In each pole of a 24 kV contactor, 630 A must pass from a moving copper stem into a flexible lead, with faults of 25 kA for 1 s. Measured from the stem's axis and its lower end face: the stem is 28 mm round with flats 22 mm apart, and has an M12 thread in its end, in a 16 mm steel bush set back by 0.5 mm; a stud screwed in from below with 40 N m presses up through a 29 mm washer, 19 mm below the end face. The lead's pad, 50 mm wide, stands upright 20 mm in front of the axis, held by two M8 screws at 15.5 mm to either side and 9.5 mm below the end face, with heads at the rear. Everything moves inside a bore of 94 mm. Yearly need: 1,500.

This block is both conductor and clamped spacer, so it is solid copper, milled on all sides and silvered 8 micrometres thick for its joints.

It is 50 mm wide to meet the whole pad, and runs from 20 mm in front of the axis to 16 mm behind, so the stem and washer are backed all round. A 28 mm recess, 3 mm deep, centres the stem; the 12.5 mm hole below passes the stud.

A torque of 40 N m gives about 17 kN in an M12 thread. That is some 32 MPa over the washer and 53 MPa over the stem's ring of copper, which the block bears.

The two screw holes run front to back beside the stud's hole, with 5 mm of copper between. Counterbores 8 mm deep take most of each head, to keep the block short in the bore. The edges at top and bottom are chamfered by 1 mm.

The part in FreeCAD (millimetres):

```python
"""Stem clamp. Its underside, on the washer, lies at z = 0 and the stem's end face at z = 19; the stem's axis is z, and the front is -y."""

import FreeCAD as App
import Part
from FreeCAD import Vector

LEAD_SINK_D = 14
STEM_D = 28
STEM_SEAT = 3
CLAMP_H = 22
CLAMP_Y = 20
CLAMP_BACK = 16
CLAMP_HOLE = 12.5
CLAMP_EDGE = 1
CLAMP_SCREW_X, CLAMP_SCREW_Z, CLAMP_SINK = 15.5, 9.5, 8
LEAD_W = 50
LEAD_HOLE = 8.5
BACK = Vector(0, 1, 0)

depth = CLAMP_Y + CLAMP_BACK
clamp = Part.makeBox(LEAD_W, depth, CLAMP_H, Vector(-LEAD_W / 2, -CLAMP_Y, 0))
upright = [e for e in clamp.Edges if abs(e.CenterOfMass.z - CLAMP_H / 2) < 0.01]
clamp = clamp.makeFillet(2, upright)
rims = [e for e in clamp.Edges if abs(e.CenterOfMass.z - CLAMP_H / 2) > 1]
clamp = clamp.makeChamfer(CLAMP_EDGE, rims)

cuts = [
    Part.makeCylinder(CLAMP_HOLE / 2, CLAMP_H + 2, Vector(0, 0, -1)),
    Part.makeCylinder(STEM_D / 2, STEM_SEAT + 1, Vector(0, 0, CLAMP_H - STEM_SEAT)),
]
for s in (-1, 1):
    x = s * CLAMP_SCREW_X
    cuts.append(Part.makeCylinder(LEAD_HOLE / 2, depth + 2, Vector(x, -CLAMP_Y - 1, CLAMP_SCREW_Z), BACK))
    cuts.append(Part.makeCylinder(LEAD_SINK_D / 2, CLAMP_SINK + 1, Vector(x, CLAMP_BACK - CLAMP_SINK, CLAMP_SCREW_Z), BACK))
for tool in cuts:
    clamp = clamp.cut(tool)

result = clamp.removeSplitter()
Part.show(result)
```
